A spray drone's rotor has two folding blades; this one is for rotors that turn anticlockwise from above.
- It swings on a 12 mm boss, 33 mm from the shaft, between hub and strap, 10.65 mm apart. A spring washer needs 0.65 mm of that.
- An 8 mm post stands 18.5 mm from the boss, toward the shaft.
- The motor's bell, 90 mm across, lies 8 mm below the hub's face.
- Neighbouring shafts are 815 mm apart; tips must pass with at least 50 mm between them.
- Two blades lift 65 N at 2,900 rpm for at most 2.5 N m, and 135 N at 4,200 rpm. Top speed is 4,500 rpm.
- Grit, mist and daily washing.
- 1,500 a year, replaced often.

Blades are consumables here, so price and sameness matter: I mould them in nylon with 30% glass fibre.

The span is 335 mm from the boss, so the tip circle is 736 mm and tips pass 79 mm apart. The chord is widest, about 55 mm, over the inner part of the span. Blade angle falls from 14.5° there to 7.5° at the tip, where the air meets the blade faster. Sections carry 7% camber, and the trailing edge is 0.8 mm thick so that it fills.

The eye is 24.4 mm across and 10 mm thick, and clears the post by 2.3 mm. At 4,500 rpm a blade of about 55 g pulls 0.055 × 0.156 m × 471² = 1.9 kN, or 16 MPa in the eye's net section. Three grooves from below core out the thick neck, which would otherwise sink as it cools. Bending at full thrust is the harder load and must be tested.

The model, in CadQuery:

```python
"""Anticlockwise blade. The boss's axis is z, the tip lies toward +x, and z = 0 is the middle of the eye, 5 mm above the hub's face."""

import math
import cadquery as cq

PIVOT_D = 12
ROOT_T = 10
ROOT_R = 12.2
BLADE = [(3, 9.5, -9.5, 0, 0, 9.6), (20, 14.5, -18, 1.8, 8, 7.6), (65, 22.5, -30.5, 4.3, 14.5, 4.5), (130, 23, -29.5, 3, 12.5, 3.7),
         (205, 18.5, -24.5, 1.2, 10.5, 3), (275, 12.5, -18.5, 0.3, 8.7, 2.3), (320, 7, -12.5, 0.7, 7.8, 1.85), (335, 5, -10, 1, 7.5, 1.7)]
CAMBER, BLADE_NECK = 0.07, 50  # twist and camber are chosen for 135 N from two blades at 4,200 rpm
FOIL_STATIONS, FOIL_HALVES = (0, 0.015, 0.07, 0.2, 0.4, 0.65, 0.87, 1), (0, 0.15, 0.32, 0.47, 0.49, 0.36, 0.18, 0)  # parts of chord and thickness


def tan(degrees):
    return math.tan(math.radians(degrees))


def blade_sections():
    """Leading edge, trailing edge and thickness at each station, for a blade that turns anticlockwise."""
    return [(cq.Vector(x, lead, z), cq.Vector(x, trail, z - (lead - trail) * tan(twist)), t) for x, lead, trail, z, twist, t in BLADE]


def camber_line(lead, trail):
    """A section's middle line; the camber dies away toward the neck."""
    rise = CAMBER * (lead - trail).Length * min(1, (lead.x - BLADE[0][0]) / BLADE_NECK)
    return [lead + (trail - lead) * u + cq.Vector(0, 0, 4 * rise * u * (1 - u)) for u in FOIL_STATIONS]


def aerofoil(lead, trail, t):
    """A cambered section with a round nose and a blunt tail."""
    upper, lower = ([p + cq.Vector(0, 0, s * (h * (t - 0.8) + 0.4)) for p, h in zip(camber_line(lead, trail), FOIL_HALVES)] for s in (1, -1))
    along = [u**0.7 for u in FOIL_STATIONS]
    return cq.Wire.assembleEdges([
        cq.Edge.makeSpline(upper, parameters=along),
        cq.Edge.makeLine(upper[-1], lower[-1]),
        cq.Edge.makeSpline(lower[::-1], parameters=[1 - u for u in along[::-1]]),
        cq.Edge.makeLine(lower[0], upper[0]),
    ])


def blade_pockets():
    """Three grooves that core out the thick neck from below"""
    grooves = cq.Workplane("XY", origin=(0, 0, -8))
    for y, start, roof in ((6, 7.5, 1.5), (0, 10, 0.8), (-6, 8, 0)):
        grooves = grooves.moveTo((start + 38) / 2, y).slot2D(38 - start, 2.6).extrude(8 + roof, taper=3)
    return grooves


def make_blade_ccw():
    blade = cq.Workplane(obj=cq.Solid.makeLoft([aerofoil(*s) for s in blade_sections()]))
    hub = (
        cq.Workplane("XZ")
        .polyline([(0, -ROOT_T / 2), (ROOT_R - 0.1, -ROOT_T / 2), (ROOT_R, 0), (ROOT_R - 0.1, ROOT_T / 2), (0, ROOT_T / 2)])
        .close()
        .revolve(360, (0, 0, 0), (0, 1, 0))
    )
    bore = cq.Workplane("XY").circle(PIVOT_D / 2 + 0.1).extrude(ROOT_T, both=True)
    return blade.union(hub).cut(bore).cut(blade_pockets())


result = make_blade_ccw()
```
